A tracked robot has its track motor inside the axle. Your part holds that motor and is the axle on which two track drums turn. Measure z from the middle of the 10 mm plate that carries it.

The plate has a 64 mm bore and six M4 threads on a 75 circle. The motor goes in from the -z end, with its face at z = 65. Its gearhead is 56 mm in diameter and 61.5 long, its can 45. The face has a 28 mm boss 2 high, and four M5 threads on a 44 circle. Plugs 6.5 mm thick and up to 19 wide must pass along the can and out sideways. Their leads are then laid into a channel in the plate that is open toward -z, its floor at z = 1.5. It leaves the bore midway between two of the M4 threads.

Plastic bushes bored 64.4 run on the part from 19 to 38.5 mm on both sides of the plate, at 60 rpm, with about 250 N each. The motor reacts up to 30 N m. Grit gets in. 20 a year.

Strength hardly matters here: 250 N on a bush bends the tube with about 2 MPa. What has to pass through it sets the sizes. It is turned from 6061, so that journals, spigot and motor seat share an axis, and hard anodised because grit reaches the bushes.

The outside is 63.95 mm throughout, for the plate and both bushes. From the open end to z = 3.5 the bore is 61.4 mm, which leaves 8.2 mm beside the can and a 1.3 mm wall. The widest plug sets this: flat on the can, its corners stand 30.5 mm from the axis, 0.2 mm less than the bore's radius. A 59 mm bore would keep a 2.5 mm wall and clear the plug's thickness, but its radius is 1 mm too small for the corners. Round the gearhead the bore closes to 56.2. The 5 mm end wall centres the boss and takes four countersunk M5 screws.

A flange 86 mm across and 4 thick lies on the plate's face. The leads leave by a slot 18 x 20 mm with rounded corners, from z = -16.5 to 1.5, so its edge is level with the channel's floor.

CAD program (CadQuery, mm):

```python
"""Motor tube."""

import cadquery as cq

CLEAR = {2.5: 2.9, 3: 3.4, 4: 4.5, 5: 5.5, 6: 6.6}
SUNK_HEAD = {3: 6.72, 4: 8.96, 5: 11.2}
EDGE, SLIP = 0.4, 0.05  # lead-in chamfer; play of a spigot, taken off the shaft
SPINE_T = 10
GEARHEAD_D = 56
GEARHEAD_L = 61.5
MOTOR_FACE = 65
MOTOR_BOSS = 28
MOTOR_PCD = 44
TUBE_D, TUBE_FROM, TUBE_TO, TUBE_FLANGE, TUBE_FLANGE_T, TUBE_PCD = 64, -40, 70, 86, 4, 75
TUBE_BORE = 61.4  # the widest plug of the leads, flat on the motor's can, passes this bore with its corners
LEAD_SLOT = (-16.5, 1.5, 20, 4.5)

tube_r = (TUBE_D - SLIP) / 2
flange_r = TUBE_FLANGE / 2
bore_r = TUBE_BORE / 2
gearhead_r = (GEARHEAD_D + 0.2) / 2
boss_r = (MOTOR_BOSS + 0.1) / 2
flange_from = SPINE_T / 2
flange_to = flange_from + TUBE_FLANGE_T
gearhead_from = MOTOR_FACE - GEARHEAD_L

# The half section (r, z) of the turned piece; outside edges get their lead-in.
TUBE_SECTION = [
    (tube_r - EDGE, TUBE_FROM),
    (tube_r, TUBE_FROM + EDGE),
    (tube_r, flange_from),
    (flange_r - EDGE, flange_from),
    (flange_r, flange_from + EDGE),
    (flange_r, flange_to - EDGE),
    (flange_r - EDGE, flange_to),
    (tube_r, flange_to),
    (tube_r, TUBE_TO - EDGE),
    (tube_r - EDGE, TUBE_TO),
    (boss_r + EDGE, TUBE_TO),
    (boss_r, TUBE_TO - EDGE),
    (boss_r, MOTOR_FACE + EDGE),
    (boss_r + EDGE, MOTOR_FACE),
    (gearhead_r, MOTOR_FACE),
    (gearhead_r, gearhead_from + EDGE),
    (gearhead_r + EDGE, gearhead_from),
    (bore_r, gearhead_from),
    (bore_r, TUBE_FROM + EDGE),
    (bore_r + EDGE, TUBE_FROM),
]

tube = cq.Workplane("XZ").polyline(TUBE_SECTION).close().revolve(360, (0, 0, 0), (0, 1, 0))

# Screws of the flange
tube = (
    tube.copyWorkplane(cq.Workplane("XY", origin=(0, 0, flange_to)))
    .polarArray(TUBE_PCD / 2, 30, 360, 6)
    .hole(CLEAR[4], TUBE_FLANGE_T)
)

# Sunk screws of the motor
tube = (
    tube.copyWorkplane(cq.Workplane("XY", origin=(0, 0, TUBE_TO)))
    .polarArray(MOTOR_PCD / 2, 45, 360, 4)
    .cskHole(CLEAR[5], SUNK_HEAD[5], 90, TUBE_TO - MOTOR_FACE)
)

# The motor's leads come out here, with their plugs on.
lead_slot = (
    cq.Workplane("YZ", origin=(0, 0, (LEAD_SLOT[0] + LEAD_SLOT[1]) / 2))
    .rect(LEAD_SLOT[2], LEAD_SLOT[1] - LEAD_SLOT[0])
    .extrude(TUBE_D)
    .edges("|X")
    .fillet(LEAD_SLOT[3])
)

result = tube.cut(lead_slot)
```
